- Role: carries a robot's circuit boards and small units across the gap between two wheel arches, as one loaded module.
- Datum: the middle of the gap, at the height of the arches' flat tops; x along the robot, mm.
- Arches: steel, from y 72 outward on both sides, x −95 to 95. M3 threads at x ±75, y ±79. Screw heads and nuts stand on them from y 87 outward.
- Power board 110 by 140, with holes at x ±50, y −65, 6 and 65 from its middle. Controller board 100 by 70, holes ±45, ±30. Both need room beneath for solder joints.
- Router 70 by 56, ears 80 apart. Gyroscope 26 by 30, ears 40 apart. All take M3 screws; their places are free.
- Room: x ±135.
- Load: about 0.5 kg, and 50 N when a plug is pushed in.
- Dry; 300 a year.

The boards should be screwed down and wired on the bench, so the tray drops in whole and takes four M3 screws from above. It is 2 mm DC01 steel, laser-cut, bent twice and zinc plated.

At 172 wide it laps each arch by 14 mm and stops 1 mm short of the screw heads. The plate bridges 144 mm between the arches. It is 250 long, so both ends overhang the arches by 30 mm with nothing under them. There the edges turn down 14 mm, and these lips stiffen the free ends against the push of a plug.

The power board takes one end across most of the width. Controller, router and gyroscope share the other. Ten press-in standoffs, 10 long, lift the boards 8 mm clear of the steel. Router and gyroscope are cased, so they lie flat on the plate and screw into four clinch nuts pressed in from below.

The model, in CadQuery:

```python
"""Electronics tray."""

import cadquery as cq


def pairs(xs, y):
    """A left and a right point at each x."""
    return [(x, side * y) for x in xs for side in (-1, 1)]


def about(centre, points):
    return [(centre[0] + x, centre[1] + y) for x, y in points]


THICK = 2
CLEAR = {3: 3.4, 4: 4.5, 5: 5.5, 6: 6.6}  # ISO 273 clearance holes
CLINCH = {3: (4.2, 6.3, 1.5), 4: (5.4, 7.9, 2), 5: (6.4, 8.7, 2), 6: (8.7, 11, 4)}  # self-clinching nuts: hole, body, height
STANDOFF_D = 4.2
SHELF_L, SHELF_W, SHELF_LIP = 250, 172, 14  # electronics tray
SHELF_SCREWS = pairs((-75, 75), 79)
POWER_AT = (65, 0)
POWER_HOLES = [(x, y) for x in (-50, 50) for y in (-65, 6, 65)]
CONTROL_AT = (-58, -36)
CONTROL_HOLES = pairs((-45, 45), 30)
ROUTER_AT = (-74, 38)
ROUTER_EARS = [(-40, 0), (40, 0)]
GYRO_AT = (-8, 38)
GYRO_EARS = [(0, -20), (0, 20)]

BOARD_POSTS = about(POWER_AT, POWER_HOLES) + about(CONTROL_AT, CONTROL_HOLES)
UNIT_EARS = about(ROUTER_AT, ROUTER_EARS) + about(GYRO_AT, GYRO_EARS)


def block(length, height, radius):
    """A block standing on the lips' lower edge, its two long top edges rounded."""
    return (
        cq.Workplane("XY", origin=(0, 0, -SHELF_LIP))
        .box(length, SHELF_W, height, centered=(True, True, False))
        .edges("|Y and >Z")
        .fillet(radius)
    )


tray = (
    block(SHELF_L, SHELF_LIP + THICK, 2 * THICK)
    .cut(block(SHELF_L - 2 * THICK, SHELF_LIP, THICK))
    .faces(">Z")
    .workplane(origin=(0, 0, THICK))
    .pushPoints(SHELF_SCREWS)
    .hole(CLEAR[3] + 0.5)
    .pushPoints(BOARD_POSTS)
    .hole(STANDOFF_D)
    .pushPoints(UNIT_EARS)
    .hole(CLINCH[3][0])
)

result = tray
```
